Three servo motors of 14 kg hang on the plate that closes the gear case behind a robot's elbow. From the case's centre, the motors' axes lie 140 mm to the right, to the left and above; each has a 110 mm pilot and four 9 mm holes on 145 mm, and goes in with a 104 mm pinion already on its shaft. The case offers M8 threads at (±42, -98), (±140, -74), (±214, 0), (±140, 74), (±74, 140) and (0, 214) mm, and two 8 mm dowels at (±72, -80). Each pinion drives a gear of its own. The three gears stand one behind another on the case's centre line, each running in the hub of the one before; the first runs in a bearing in the case, and the last one's hub ends in the plate, in a bearing of 30 x 47 x 9 mm. The pinions must mesh properly without adjustment, and the case holds grease. It sits in a hood 492 mm wide inside; 400 are made a year.

Mesh depends on the distance between the gears' centre line and the motor pilots, so one plate carries the pilots and the rear bearing, and they are bored in one set-up with the two dowel holes. The dowels then place the plate on the case, whose own bearing holds the front end of that line.

A356 keeps weight off the arm. The plate is 16 mm thick, which gives the motor bolts M8 threads 16 mm deep, room for an engagement of one and a half diameters or more in the aluminium. The bearing's seat is 9.5 mm deep, half a millimetre more than the bearing, so the outer ring can float. A shallow relief behind it clears the hub, and 4.5 mm of metal still closes the case.

The 110 mm pilots go right through and let the 104 mm pinions pass. A motor can therefore be changed without taking the plate off.

The outline follows the three motors and the screws, about 455 mm wide, with the unused corners left out. It is cast flat in sand with the motor openings in place, then faced on both sides. Two grease ports lie below the centre.

CAD program (build123d, mm):

```python
"""Gear cover. The origin lies on the case's centre line, 172 mm in front of the joint face; Y points to the rear and Z up."""

import math
from collections import namedtuple
from functools import cache
from build123d import *

X, Y, Z = Vector(1, 0, 0), Vector(0, 1, 0), Vector(0, 0, 1)
ORIGIN = Vector(0, 0, 0)
STOCK = 3  # on cast faces that are machined
LEAD_IN = 1  # chamfer of milled seats
EDGE = 0.5  # chamfer of turned edges and milled rims
FREE_SEAT = 0.008
END_PLAY = 0.5  # at the floating end of a row of bearings
CLEARANCE = {3: 3.4, 4: 4.5, 5: 5.5, 6: 6.6, 8: 9, 10: 11, 12: 13.5, 16: 17.5, 20: 22}
PITCH = {3: 0.5, 4: 0.7, 5: 0.8, 6: 1, 8: 1.25, 10: 1.5, 12: 1.75, 16: 2, 20: 2.5, 24: 3}
Circlet = namedtuple("Circlet", "d count size")  # a bolt circle
Motor = namedtuple("Motor", "side flange bolts spigot shaft reach key stack brake cap cap_d rotor_d socket")
WRIST_MOTOR = Motor(130, 12, Circlet(145, 4, 8), 110, 24, 58, 8, 135, 175, 215, 84, 74, 26)
CASE_REAR = 172
GEAR_COVER_T = 16
WRIST_MODULE = 2
PINION_TEETH = 50
WHEEL_TEETH = 90
MOTOR_ANGLE = {"J4": 0, "J5": 180, "J6": 270}  # about +Y: right, left, top
B6906 = (30, 47, 9)


def plane(at, axis):
    """A plane through a point; its x runs along X, or along Y where X is its normal."""
    axis = Vector(axis).normalized()
    return Plane(Vector(at), x_dir=Y if abs(axis.X) > 0.999 else X - axis * axis.X, z_dir=axis)


def polar(at, axis, radius, angle):
    turn = math.radians(angle)
    return plane(at, axis).from_local_coords((radius * math.cos(turn), radius * math.sin(turn), 0))


def circle_of(bolts, at=ORIGIN, axis=Z, phase=0.5):
    return [polar(at, axis, bolts.d / 2, (k + phase) * 360 / bolts.count) for k in range(bolts.count)]


WRIST_MOTOR_AT = {j: polar(ORIGIN, Y, WRIST_MODULE * (PINION_TEETH + WHEEL_TEETH) / 2, a) for j, a in MOTOR_ANGLE.items()}
Facing = namedtuple("Facing", "name spots axis d inner rise spigot", defaults=(0, STOCK, False))  # a ring cut down to its spots
Land = namedtuple("Land", "name at axis width height")  # a joint face, inside this rectangle
Boring = namedtuple("Boring", "name spots axis d depth cored fit", defaults=(0, True))
Drilling = namedtuple("Drilling", "name spots axis d depth kind pitch sink", defaults=("drill", 0, 0))  # kind: drill, tap, ream, fixture; sink: chamfer of a mouth that stays open
Rim = namedtuple("Rim", "name spots axis d side", defaults=(1,))  # a round edge that the chamfer mill breaks, outside (1) or inside (-1)


def disc(at, axis, d, length, mode=Mode.ADD):
    with Locations(plane(at, axis)):
        Cylinder(d / 2, length, align=(Align.CENTER, Align.CENTER, Align.MIN), mode=mode)


def block(xs, ys, zs, mode=Mode.ADD):
    with Locations((min(xs), min(ys), min(zs))):
        Box(*(abs(b - a) for a, b in (xs, ys, zs)), align=Align.MIN, mode=mode)


def outline(points, mode=Mode.ADD):
    """A polygon in the open sketch; a third number is that corner's radius."""
    corners = [p[:2] for p in points]
    if sum(a[0] * b[1] - a[1] * b[0] for a, b in zip(corners, corners[1:] + corners[:1])) < 0:
        corners.reverse()
    with BuildSketch() as shape:
        Polygon(*corners, align=None)
        for u, v, radius in (p for p in points if len(p) == 3):
            fillet(shape.vertices().sort_by_distance((u, v, 0))[0], radius)
    add(shape.sketch, mode=mode)


def turned(points, at=ORIGIN, axis=Z, mode=Mode.ADD, arc=(0, 360)):
    """An outline of (diameter, height) points, revolved about the axis."""
    out = polar(ORIGIN, axis, 1, arc[0])
    with BuildSketch(Plane(Vector(at), x_dir=out, z_dir=out.cross(axis))) as half:
        outline([(d / 2, *rest) for d, *rest in points])
    revolve(half.sketch, Axis(at, axis), arc[1] - arc[0], mode=mode)


def mirrored(half):
    return half + [(-u, *rest) for u, *rest in reversed(half)]


def machine(*features):
    """Cuts faces, seats and holes out of the open part."""
    for f in features:
        with BuildPart() as cutter:
            if isinstance(f, Land):
                block((-f.width / 2, f.width / 2), (-f.height / 2, f.height / 2), (0, STOCK + 1))
            elif isinstance(f, Facing):
                nose = [(f.inner - 4 * LEAD_IN, f.rise + LEAD_IN), (f.inner, f.rise - LEAD_IN)] if f.spigot else [(f.inner, f.rise + LEAD_IN)]
                turned([(f.inner, 0), (f.d, 0), (f.d, f.rise + LEAD_IN), *nose])
            elif isinstance(f, Rim):
                turned([(f.d + f.side * EDGE * out, EDGE * up) for out, up in ((-4, 1), (1, -1.5), (1, 1))])
            elif isinstance(f, Boring) and f.fit:
                turned([(0, -f.depth), (f.d, -f.depth), (f.d, -LEAD_IN), (f.d + 2 * LEAD_IN, 0), (0, 0)])
            elif isinstance(f, Drilling) and f.sink:
                turned([(0, -f.depth), (f.d, -f.depth), (f.d, -f.sink), (f.d + 2 * f.sink, 0), (0, 0)])
            elif isinstance(f, Drilling) and f.d > 25:  # a large drill leaves its point
                turned([(0, -f.depth - 0.3 * f.d), (f.d, -f.depth), (f.d, 0), (0, 0)])
            else:
                disc(ORIGIN, -Z, f.d, f.depth)
        with Locations(*[plane(at, f.axis) for at in ([f.at] if isinstance(f, Land) else f.spots)]):
            add(cutter.part, mode=Mode.SUBTRACT)


def tapped(name, spots, axis, size, depth, pitch=0, sink=0):
    return Drilling(name, spots, axis, size, depth, "tap", pitch or PITCH[size], sink)


def grease_port(at, axis, depth):
    return [Drilling("grease way", [at], axis, 5, depth), tapped("grease port", [at], axis, 10, 9, 1)]


GEAR_COVER_SCREWS = mirrored([(42, -98), (140, -74), (214, 0), (140, 74), (74, 140)]) + [(0, 214)]
GEAR_COVER_DOWELS = [(72, -80), (-72, -80)]
MOTOR_FACE = CASE_REAR + GEAR_COVER_T
CASE_GREASE = [Vector(x, MOTOR_FACE, -70) for x in (-22, 22)]
GEAR_COVER_CUTS = [
    Land("motor face", Vector(0, MOTOR_FACE, 56), Y, 466, 352),
    Land("joint face", Vector(0, CASE_REAR, 56), -Y, 466, 352),
    Boring("J6 wheel bearing seat", [Y * CASE_REAR], -Y, B6906[1] + FREE_SEAT, B6906[2] + END_PLAY),
    Boring("hub relief", [Y * (CASE_REAR + B6906[2] + END_PLAY)], -Y, 40, 2, 0, False),
    Boring("motor pilots", [at + Y * CASE_REAR for at in WRIST_MOTOR_AT.values()], -Y, WRIST_MOTOR.spigot, GEAR_COVER_T + 0.5, 102),
    tapped("motor bolts", [p for at in WRIST_MOTOR_AT.values() for p in circle_of(WRIST_MOTOR.bolts, at + Y * MOTOR_FACE, Y)], Y, 8, GEAR_COVER_T + 3),
    Drilling("screw holes", [Vector(x, MOTOR_FACE, z) for x, z in GEAR_COVER_SCREWS], Y, CLEARANCE[8], GEAR_COVER_T + 1),
    Drilling("dowel holes", [Vector(x, CASE_REAR, z) for x, z in GEAR_COVER_DOWELS], -Y, 8.02, GEAR_COVER_T + 1, "ream"),
    *[cut for at in CASE_GREASE for cut in grease_port(at, Y, 18)],
]


@cache
def gear_cover_casting():
    with BuildPart() as cover:
        with BuildSketch(Plane.XZ.offset(-MOTOR_FACE - STOCK)):
            outline(mirrored([(54, -115, 30), (92, -88, 20), (210, -88, 22), (229, 0, 60), (210, 88, 22), (88, 88, 12), (88, 210, 22), (14, 229, 20)]))
        extrude(amount=GEAR_COVER_T + 2 * STOCK, taper=2)
        for at in WRIST_MOTOR_AT.values():
            turned([(0, CASE_REAR - STOCK), (104, CASE_REAR - STOCK), (102, MOTOR_FACE + STOCK), (0, MOTOR_FACE + STOCK)], at, Y, Mode.SUBTRACT)
    return cover.part


blank = gear_cover_casting()
features = GEAR_COVER_CUTS

with BuildPart() as piece:
    add(blank)
    machine(*features)

result = piece.part
```
